A guide robot's 4 mm glass screen is gripped along one upright edge by a post 1,512 mm long, and this part is the loose jaw behind it. Measure x from the post's rear face toward the screen and y backward from the glass. The post's seat lies at y 2 and ends at x 26; M4 threads can go in at x 21. From y 57 to 65 a boss on the post, which also takes the cover, reaches to x 12, and the part goes in past it from behind. The glass starts at x 28. A rubber strip 4 mm wide at x 38.5, squeezed to 2 mm, pushes back with about 6 N per mm (estimate). The display cell starts at x 44. A cover lies on y 65, with M4 screws at x 33.5. Circuit boards up to 40 mm wide need a flat face toward the screen. Near the top, at x 19, a camera with four microphones looks through. 300 a year, indoors.

A constant section 1.5 m long suits extrusion, and an open C keeps the die cheap. The alloy is 6063-T6.

- **Foot:** 4 mm thick, from x 12.5 to 42. It pivots on its heel, so the strip's force counts 26 / 8.5 = 3.1 times at the screws. Most stand 85 mm apart, where the strip gives 510 N and each screw needs about 1.6 kN. The foot bends with 510 x 17.5 / 215 = 42 MPa.
- **Web:** 3 mm, flat on the outside for the boards, and 2 mm short of the cell.
- **Lip:** 15 x 6 mm at y 65, deep enough for the cover's 17 M4 threads. With the cover on, clamp and post form a closed box.

After sawing, a jig places the screw holes, an 8 mm lens hole, four 2.5 mm microphone holes and two M3 threads for the camera.

The model, in build123d:

```python
"""Post clamp. Its foot clamps the glass, its web carries the source boards, and its lip takes the cover, which closes the post into a box.

The model's x is the brief's less 374, its y is the same, and its z runs up from the part's lower end. The heights among the constants count from the floor, 260 below that end."""

from build123d import *

GROOVE_Z = 252
HEIGHT = 1775
CLEAR = {3: 3.4, 4: 4.5, 5: 5.5, 6: 6.6, 8: 9}
POST_Y1 = 68
POST_CAP_T = 3
PAD_T = 2
FOOT_T = 8
POST_Z = GROOVE_Z + FOOT_T
POST_L = HEIGHT - POST_CAP_T - POST_Z
POST_SCREW_X = -355
CLAMP_X0, CLAMP_X1, CLAMP_FOOT_T, CLAMP_WEB_T, CLAMP_LIP = -361.5, -332, 4, 3, (15, 6)
CLAMP_SCREW_X = -353
CLAMP_SCREW_Z = [*range(365, 1641, 85), 1762]
COVER_T = 3
COVER_SCREW_X = (-367, -340.5)
COVER_SCREW_Z = range(385, 1746, 85)
COVER_Y = POST_Y1 - COVER_T
BAR_SCREW_Z = (1656, 1728)
LENS_Z = 1742
LENS_HOLE = 8
MIC_Z = range(1668, 1717, 16)
MIC_HOLE = 2.5
UP = (0, 0, 1)
FORE = (1, 0, 0)
AFT = (-1, 0, 0)
LEFT = (0, 1, 0)
RIGHT = (0, -1, 0)


def at(x, y, z, way=UP, across=None):
    """A place whose z axis points that way."""
    return Location(Plane((x, y, z), x_dir=across or (LEFT if way in (FORE, AFT) else FORE), z_dir=way))


def clamp_section():
    web, lip, foot = CLAMP_X1 - CLAMP_WEB_T, CLAMP_X1 - CLAMP_LIP[0], PAD_T + CLAMP_FOOT_T
    with BuildSketch() as section:
        Polygon((CLAMP_X0, PAD_T), (CLAMP_X1, PAD_T), (CLAMP_X1, COVER_Y), (lip, COVER_Y), (lip, COVER_Y - CLAMP_LIP[1]), (web, COVER_Y - CLAMP_LIP[1]), (web, foot), (CLAMP_X0, foot), align=None)
        fillet(section.vertices(), 0.5)
    return section.sketch


section = clamp_section()
with BuildPart() as clamp:
    extrude(section, amount=POST_L, dir=UP)
    for x, heights, diameter in ((CLAMP_SCREW_X, CLAMP_SCREW_Z, CLEAR[4]), (POST_SCREW_X, BAR_SCREW_Z, 3), (POST_SCREW_X, [LENS_Z], LENS_HOLE), (POST_SCREW_X, MIC_Z, MIC_HOLE)):
        with Locations(*[at(x, PAD_T, z - POST_Z, RIGHT) for z in heights]):
            Hole(diameter / 2, CLAMP_FOOT_T)
    with Locations(*[at(COVER_SCREW_X[1], COVER_Y, z - POST_Z, LEFT) for z in COVER_SCREW_Z]):
        Hole(4 / 2, CLAMP_LIP[1])

result = clamp.part
```
